How do we fix a door to an endless toothed belt without cutting it? That is this part: four to a delivery robot, 6,000 a year.

Datum is the outer face of the door's arm, a 6 mm plate, with the belt's back on the axis. The arm has an opening 7.6 wide and 19 along the belt, and tapped M3 holes 15 mm either side. The belt runs behind it, 6 mm wide, edge on, from 8.5 to 14.5 mm below the face. It is GT2: 2 mm pitch, back 0.63 thick, teeth 0.75 high on one side. A fixed web lies 19 mm below the face. On the upper door a steel guard stands 4 mm above the face, and flange and screw heads must pass under it.

The grip is pushed on from outside with the belt already tight, wherever its teeth happen to stand, then screwed down. One belt may have to carry 80 N. It should work for years without grease.

Nine tooth grooves at 2 mm pitch call for a moulding, and acetal is tough and holds its size. A flange of 12 x 42 x 1.6 mm lies on the arm. A nose of 7 x 16 mm goes through it and ends 15.7 mm down, clear of the web.

The nose straddles the belt. A 0.8 mm slot takes only the belt's back, so the belt can shift by at most 0.17 mm and its teeth stay 0.58 mm deep in the grooves. The grooves run from end to end of the nose; at 80 N each tooth carries about 10 N.

The last 1.2 mm flares at 30 degrees and finds first the strand, then the teeth. The screw holes are slots that let the grip move 1.2 mm each way, more than half a pitch, so it can always meet the teeth. A core of 4 x 12.4 mm from the flange side keeps the nose from being a thick lump that sinks.

The belt pulls along the screw slots, so only friction holds the grip. For 80 N at a friction of 0.2, each of the two screws must go on pressing with 200 N. A plain M3 button head, 5.7 mm wide, would find as little as 8 mm² of acetal beside its slot. That is 25 N/mm² for years: the acetal would creep, and the grip could slip by up to 2.4 mm before a screw met the end of its slot. So the grip must not be fitted with plain heads. It needs M3 button heads with a collar (ISO 7380-2), 6.9 mm wide, which bear on about 20 mm² at 10 N/mm². Tightened to 400 N each, they can lose half and still hold. They stand 1.65 mm high, 3.25 mm with the flange, and pass under the guard.

The part in build123d (millimetres):

```python
"""Belt grip. Goes through a door arm and straddles the belt, whose teeth lie in its grooves. x is across the strand, y along it, z = 0 the arm's face."""

import math
from build123d import *

X, Y, Z = Vector(1, 0, 0), Vector(0, 1, 0), Vector(0, 0, 1)
SIDES = (1, -1)  # both ways along the belt
CLEAR = {3: 3.4, 4: 4.5, 5: 5.5, 6: 6.6, 8: 9}  # ISO 273 clearance holes
DRAFT = 1
ARM_T = 6
CARRIAGE_H = 13
BELT_PITCH = 2
BELT_W = 6
BELT_LIFT = 7.5
BELT_TOOTH = 0.75
GRIP_NOSE, GRIP_SCREW_Z, GRIP_FLANGE, GRIP_SHIFT = (7, 16), 15, (12, 42, 1.6), 1.2  # it shifts by over half a pitch each way, to meet the belt's teeth
GRIP_SLOT, GRIP_GROOVE, GRIP_TEETH, GRIP_LEAD = 0.8, 1.3, 9, 1.2  # the grooves run from end to end, and the belt's teeth stay 0.58 deep in them


def tan(degrees):
    return math.tan(math.radians(degrees))


def facing(point, way):
    """A place at point whose z axis points along way."""
    way = Vector(way)
    return Location(Plane(point, x_dir=Y if abs(way.X) > 0.9 else X, z_dir=way))


def barrel(points, way, d, length, draft=0, mode=Mode.ADD):
    """A cylinder from each point along way; with draft it widens as it goes."""
    with Locations(*(facing(p, way) for p in points)):
        if draft:
            Cone(d / 2, d / 2 + length * tan(draft), length, align=(Align.CENTER, Align.CENTER, Align.MIN), mode=mode)
        else:
            Cylinder(d / 2, length, align=(Align.CENTER, Align.CENTER, Align.MIN), mode=mode)


def bore(points, way, d, depth, draft=0):
    """A hole from each point along way; with draft it narrows as it goes."""
    barrel(points, way, d, depth, -draft, Mode.SUBTRACT)


def grown(points, by):
    """An anticlockwise polygon with each side moved outward."""
    out = []
    for a, b, c in zip([points[-1], *points], points, [*points[1:], points[0]]):
        u, v = (Vector(*b) - Vector(*a)).normalized().cross(Z), (Vector(*c) - Vector(*b)).normalized().cross(Z)
        shift = (u + v) * (by / (1 + u.dot(v)))
        out.append((b[0] + shift.X, b[1] + shift.Y))
    return out


def rectangle(u, v):
    return [(min(u), min(v)), (max(u), min(v)), (max(u), max(v)), (min(u), max(v))]


def rounded_polygon(corners, radii):
    face = Face(Wire.make_polygon(corners))
    for corner, r in zip(corners, radii):
        face = face.fillet_2d(r, [face.vertices().sort_by_distance(corner)[0]]) if r else face
    return face


def prism(points, axis, start, end, draft=0):
    """A polygon carried along an axis, growing by draft from start to end. Points: (y, z) for "x", (x, z) for "y", (x, y) for "z"; a third number rounds the corner."""
    if sum(a[0] * b[1] - a[1] * b[0] for a, b in zip(points, [*points[1:], points[0]])) < 0:
        points = points[::-1]
    points, radii = [p[:2] for p in points], [sum(p[2:]) for p in points]
    lift = {"x": lambda p, w: (w, *p), "y": lambda p, w: (p[0], w, p[1]), "z": lambda p, w: (*p, w)}[axis]
    if any(radii) and not draft:
        return Solid.extrude(rounded_polygon([lift(p, start) for p in points], radii), lift((0, 0), end - start))
    ends = ((points, start), (grown(points, abs(end - start) * tan(draft)), end))
    return Solid.make_loft([rounded_polygon([lift(p, w) for p in ring], radii).outer_wire() for ring, w in ends], ruled=True)


reach, groove_x = ARM_T + CARRIAGE_H - BELT_LIFT + BELT_W / 2 + GRIP_LEAD, GRIP_SLOT / 2 + BELT_TOOTH - GRIP_GROOVE / 2
grooves = [(groove_x, (n - GRIP_TEETH // 2) * BELT_PITCH, -reach) for n in range(GRIP_TEETH)]
slot, deep = rectangle((-GRIP_SLOT / 2, GRIP_SLOT / 2), (-GRIP_NOSE[1], GRIP_NOSE[1])), GRIP_LEAD + BELT_W + 0.2
with BuildPart() as part:
    with BuildSketch():
        RectangleRounded(*GRIP_FLANGE[:2], 3)
        with Locations(*((0, e * GRIP_SCREW_Z) for e in SIDES)):
            SlotCenterToCenter(2 * GRIP_SHIFT, CLEAR[3], rotation=90, mode=Mode.SUBTRACT)  # for ISO 7380-2 screws, whose collars spare the acetal
    extrude(amount=GRIP_FLANGE[2])
    add(prism(rectangle((-GRIP_NOSE[0] / 2, GRIP_NOSE[0] / 2), (-GRIP_NOSE[1] / 2, GRIP_NOSE[1] / 2)), "z", 0, -reach, -0.6))
    add(prism(rectangle((-2, 2), (-6.2, 6.2)), "z", GRIP_FLANGE[2], deep + 2 - reach, -DRAFT), mode=Mode.SUBTRACT)
    add(prism(slot, "z", -reach, deep - reach), mode=Mode.SUBTRACT)
    bore(grooves, Z, GRIP_GROOVE, deep)
    add(prism(slot, "z", GRIP_LEAD - reach, -reach, 30), mode=Mode.SUBTRACT)  # the lead-in finds the strand,
    bore(grooves, Z, GRIP_GROOVE + 2 * GRIP_LEAD * tan(30), GRIP_LEAD, 30)  # and then its teeth

result = part.part
```
